A small servo's housing is closed from below by this piece, which also backs the parts inside. Sizes in mm; x from mid-length, z up from the housing's underside. Nothing may lie below z 0.

- Joins a 16 × 8.4 case at z 5.7. That case has two corner lips, 0.8 deep, on a 14.7 × 7.1 outline.
- The case closes the end wall beyond x 6.9 down to z 2.2, and down to z 1.35 over a middle strip 4.2 wide.
- A ribbon lead, 3.8 × 0.75, leaves below that strip.
- Motor 6 across at x −4.225, underside z 0.9. Sensor 6.2 across at x 3.8, underside z 5.7. Both must be held up if pushed down during assembly.
- Circuit board 4.9 wide below the sensor, z 3.9 to 4.7.
- 1 mm screws: one from above at (7, −3.2), tip z 0.2, which must hold here; one from below at (−7, 3.2), head 1.7 × 0.55.
- 200,000 a year.

The cap is a drafted tub, moulded in PA6 with 0.6 mm walls and floor.

Two pairs of ribs rise from the floor, one under the motor and one under the sensor. Each stops 0.1 mm short, so closing the cap doesn't strain the parts, yet a push from above finds support. The sensor's ribs reach in only 0.95 mm from the side walls. That puts them under its rim and leaves 0.2 mm to the board's edges.

The screw from above taps a 0.8 mm hole in a corner boss that ends at z 2.2, under the case's end wall. With its tip at z 0.2 it has 2 mm in the boss, less a small countersink. The other screw's head sits in a pocket with its seat at z 0.6, so it ends 0.05 mm above the underside. The floor steps up over that pocket.

The open end and the ribbon's notch have 3° of draft, because mould faces shut against each other there.

The model, in build123d:

```python
"""Bottom cap."""

from collections import namedtuple
from math import copysign, radians, tan
from build123d import *

LENGTH, WIDTH = 16, 8.4
WALL = 0.6
CORNER_R = 0.6
FOOT_R = 0.45
ROOM_R, ROOT_R = 0.3, 0.15  # corners and floors inside
DRAFT, LEAST_DRAFT, SHUT_OFF_DRAFT = 1, 0.6, 3
JOINT_PLAY = 0.05
Z_CAP = 5.7
OUTPUT_X = 3.8
Stage = namedtuple("Stage", "pinion wheel module pressure_angle shift addenda backlash")
FIRST_STAGE = Stage(11, 40, 0.15, 20, 0.35, (0.95, 1), 0.03)
LAST_STAGE = Stage(10, 32, 0.2, 25, 0.35, (0.9, 1.1), 0.02)
PIN_X = OUTPUT_X - LAST_STAGE.module * (LAST_STAGE.pinion + LAST_STAGE.wheel) / 2
MOTOR_X = PIN_X - FIRST_STAGE.module * (FIRST_STAGE.pinion + FIRST_STAGE.wheel) / 2
SCREW_X, SCREW_Y = 7, 3.2
UPPER_SCREW, LOWER_SCREW = (SCREW_X, -SCREW_Y), (-SCREW_X, SCREW_Y)
CASE_SCREW_PITCH = 0.25
Z_LOWER_SEAT = 0.6
CLEARANCE_D = 1.1
PILOT_D = 0.8
HEAD_ROOM_R = 0.95
COLUMN_R = {UPPER_SCREW: 0.9, LOWER_SCREW: 1}  # the cap uses only the second, at both its screws
LEG_X, Z_LEG = 6.9, 2.2
NOTCH_W = 4
REST_T, REST_PLAY, MOTOR_REST_REACH, POT_REST_REACH = 0.6, 0.1, 1.3, 0.95  # ribs in the cap
MOTOR_D = 6
MOTOR_L = 8
Z_MOTOR = 8.9
POT_H = 2.3
Z_POT = 8
ROOM_L, ROOM_W = LENGTH - 2 * WALL, WIDTH - 2 * WALL
UP = (Align.CENTER, Align.CENTER, Align.MIN)
DOWN = (Align.CENTER, Align.CENTER, Align.MAX)
FROM_LEFT = (Align.MIN, Align.CENTER)


def level(z):
    return Plane.XY.offset(z)


def lean(height, draft=DRAFT):
    return height * tan(radians(draft))


def corner_patch(z, at, radius):
    """A round about a case screw that runs out square into its corner."""
    reach = 3 * radius
    with BuildSketch(level(z)) as patch:
        with Locations(tuple(v + copysign(reach / 2 - radius, v) for v in at)):
            RectangleRounded(reach, reach, radius)
    return patch.sketch


def leg_zone(z_bottom, play=0):
    """The end of the cap that the middle case's leg takes, and the cable notch below it."""
    with BuildPart() as zone:
        with BuildSketch(Plane(origin=(LEG_X - play, 0, Z_CAP))):
            Rectangle(WIDTH / 2, 1.5 * WIDTH, align=FROM_LEFT)
        extrude(amount=Z_LEG - Z_CAP, taper=SHUT_OFF_DRAFT)
        with BuildSketch(Plane(origin=(ROOM_L / 2 - ROOM_R, 0, Z_LEG))):
            Rectangle(WIDTH / 4, NOTCH_W + 2 * (lean(Z_LEG - WALL, SHUT_OFF_DRAFT) + play), align=FROM_LEFT)
        extrude(amount=z_bottom - Z_LEG, taper=SHUT_OFF_DRAFT)
    return zone.part


def lower_skin():
    """The outside below the cap's seam, shared by cap and leg."""
    with BuildPart() as skin:
        with BuildSketch(level(Z_CAP)):
            RectangleRounded(LENGTH, WIDTH, CORNER_R)
        extrude(amount=-Z_CAP, taper=DRAFT)
        fillet(skin.edges().group_by(Axis.Z)[0], FOOT_R)
    return skin.part


def room_outline(z, screws):
    """The inside of the case's walls, with a column at each screw."""
    with BuildSketch(level(z)) as outline:
        Rectangle(ROOM_L, ROOM_W)
        for at in screws:
            add(corner_patch(0, at, COLUMN_R[at]), mode=Mode.SUBTRACT)
        fillet([v for v in outline.vertices() if abs(v.X) > ROOM_L / 2 - 1e-3 or abs(v.Y) > ROOM_W / 2 - 1e-3], ROOM_R)
    return outline.sketch


def cap_room():
    """The hollow of the cap."""
    with BuildPart() as room:
        extrude(room_outline(Z_CAP, (LOWER_SCREW,)), amount=WALL - Z_CAP, taper=LEAST_DRAFT)
        fillet(room.edges().group_by(Axis.Z)[0], ROOT_R)
    return room.part


z_motor_rest = Z_MOTOR - MOTOR_L - REST_PLAY
with BuildPart() as cap:
    add(lower_skin())
    add([cap_room(), leg_zone(WALL, JOINT_PLAY)], mode=Mode.SUBTRACT)
    # Ribs that keep motor and potentiometer up in their seats
    for x, top, reach in ((MOTOR_X, z_motor_rest, MOTOR_REST_REACH), (OUTPUT_X, Z_POT - POT_H - REST_PLAY, POT_REST_REACH)):
        with BuildSketch(Plane(origin=(x, 0, WALL))):
            with GridLocations(0, ROOM_W + ROOT_R - reach, 1, 2):
                Rectangle(REST_T, reach + ROOT_R)
        extrude(amount=top - WALL, taper=LEAST_DRAFT)
    # Floor over the lower screw's head, and under the leg's foot the boss that the upper screw taps into
    for at, radius, top in ((LOWER_SCREW, HEAD_ROOM_R + WALL, Z_LOWER_SEAT + WALL), (UPPER_SCREW, COLUMN_R[LOWER_SCREW], Z_LEG)):
        with BuildSketch(level(WALL)):
            add(corner_patch(0, at, radius))
            Rectangle(ROOM_L, ROOM_W, mode=Mode.INTERSECT)
        extrude(amount=top - WALL)
    with Locations((MOTOR_X, 0, z_motor_rest)):
        Cylinder(MOTOR_D / 2 + REST_PLAY, WALL, align=UP, mode=Mode.SUBTRACT)
    extrude(corner_patch(Z_LOWER_SEAT, LOWER_SCREW, HEAD_ROOM_R), amount=-Z_LOWER_SEAT, taper=-DRAFT, mode=Mode.SUBTRACT)
    with Locations(LOWER_SCREW, (*UPPER_SCREW, Z_LEG)):
        Cylinder(CLEARANCE_D / 2, Z_CAP, align=UP, mode=Mode.SUBTRACT)
    with Locations((*UPPER_SCREW, Z_LEG)):
        Cylinder(PILOT_D / 2, Z_LEG, align=DOWN, mode=Mode.SUBTRACT)
        Cone(PILOT_D / 2, CLEARANCE_D / 2, CASE_SCREW_PITCH, align=DOWN, mode=Mode.SUBTRACT)

result = cap.part
```
